Turning a thermostat's dial shifts the pivot of its snap spring. This part is that movable pivot. Datum: the axis of the clamped stack, u outward along the part; depths from the bimetal blade's front face, on which the part lies.

- Stack: a square ceramic bush, 6.35 mm, must stop it turning; the clamping rings are 11 mm wide.
- Blade behind: 0.4 mm thick, with a window 6.4 mm wide from u 5.5 to 29.2 mm.
- Push pin: 2 mm wide, flat, centred at u 20. Its end stands 0.83 mm in front of the blade face at 0 °C and 0.41 mm at 60 °C. The part must follow it without play.
- Snap spring: a V seat 2.4 mm wide, rocking on a line at u 23, 0.4 mm behind the blade face. It pushes toward the stack with 10.5 N.
- Friction at the pivot spoils the switching.
- 20,000 a year.

To follow the pin without play the leaf must be its own return spring, so I stamp it from spring-hard phosphor bronze, 0.6 mm thick.

A pip 0.3 mm high at u 20 gives the pin one definite point. Its top stands 0.9 mm in front of the blade, so the pin always bends the leaf, by 0.07 to 0.49 mm. Over the free 14.5 mm the pin's bending stress is at most 3 x 110,000 x 0.6 x 0.49 / (2 x 14.5²), about 230 MPa, modest for hard bronze.

The arm is 4.4 mm wide and so dips into the blade's 6.4 mm window without touching. At its end a 2 mm tongue is bent back 45°, and one sharp corner becomes the knife edge on which the spring rocks almost without friction. For that reason the part isn't tumbled. A 6.5 mm square hole keys it on the bush.

The model, in CadQuery:

```python
"""Anchor leaf."""

from math import cos, radians, sin
import cadquery as cq

U_SPINDLE = 20
SPACER_D = 11
SQUARE = 6.5
SQUARE_R = 0.6
ANCHOR_T = 0.6
ANCHOR_W = 4.4
PIP_D = 0.6
PIP_H = 0.3
KNIFE_W = 2
KNIFE_ANGLE = 45
KNIFE_DROP = 0.7
ANCHOR_R = 1.2
U_ROOT = SPACER_D / 2
U_ANCHOR = 23


def outline(corners, thickness):
    """A polygon of (x, y) or (x, y, corner radius), extruded to the thickness."""
    body = cq.Workplane("XY").polyline([corner[:2] for corner in corners]).close().extrude(thickness)
    for x, y, radius in (corner for corner in corners if len(corner) == 3):
        body = body.edges(cq.selectors.NearestToPointSelector((x, y, thickness / 2))).fillet(radius)
    return body


def mirrored(half):
    return half + [(x, -y, *radius) for x, y, *radius in reversed(half)]


def turned(x, y, angle):
    return x * cos(radians(angle)) - y * sin(radians(angle)), x * sin(radians(angle)) + y * cos(radians(angle))


STACK_HOLE = mirrored([(-SQUARE / 2, -SQUARE / 2, SQUARE_R), (SQUARE / 2, -SQUARE / 2, SQUARE_R)])


def tongue(u, thickness, radius):
    """Where the bend of a tongue begins and the flat beyond it, for a knife edge at u, KNIFE_DROP behind the leaf's middle plane."""
    s, c, outer = sin(radians(KNIFE_ANGLE)), cos(radians(KNIFE_ANGLE)), radius + thickness
    flat = (KNIFE_DROP + thickness / 2 - outer * (1 - c)) / s
    return u - (outer * s + flat * c), flat


def knife_edge(start, flat, thickness, radius):
    """A tongue that is bent back, so that one sharp corner leads and the toggle rocks on that line alone."""
    outer = radius + thickness
    return (
        cq.Workplane("XZ", origin=(start, 0, -radius))
        .moveTo(0, radius)
        .threePointArc(turned(0, radius, -KNIFE_ANGLE / 2), turned(0, radius, -KNIFE_ANGLE))
        .lineTo(*turned(flat, radius, -KNIFE_ANGLE))
        .lineTo(*turned(flat, outer, -KNIFE_ANGLE))
        .lineTo(*turned(0, outer, -KNIFE_ANGLE))
        .threePointArc(turned(0, outer, -KNIFE_ANGLE / 2), (0, outer))
        .close()
        .extrude(KNIFE_W / 2, both=True)
    )


def anchor_outline(end):
    return mirrored([(-U_ROOT, -U_ROOT, 5), (U_ROOT, -U_ROOT, 2), (U_ROOT, -ANCHOR_W / 2, 0.8), (U_SPINDLE - 0.5, -ANCHOR_W / 2, 0.5),
                     (U_SPINDLE + 1, -KNIFE_W / 2, 0.5), (end, -KNIFE_W / 2)])


root, flat = tongue(U_ANCHOR, ANCHOR_T, ANCHOR_R)
pip = cq.Workplane("XY").center(U_SPINDLE, 0).circle(PIP_D / 2 + PIP_H).extrude(PIP_H, taper=45)

# a flat stamping; its square hole keys it on the stack bush
anchor = (
    outline(anchor_outline(root), ANCHOR_T)
    .cut(outline(STACK_HOLE, ANCHOR_T))
    .union(knife_edge(root, flat, ANCHOR_T, ANCHOR_R))
    .union(pip.translate((0, 0, ANCHOR_T)))
    .cut(pip)
)

result = anchor
```
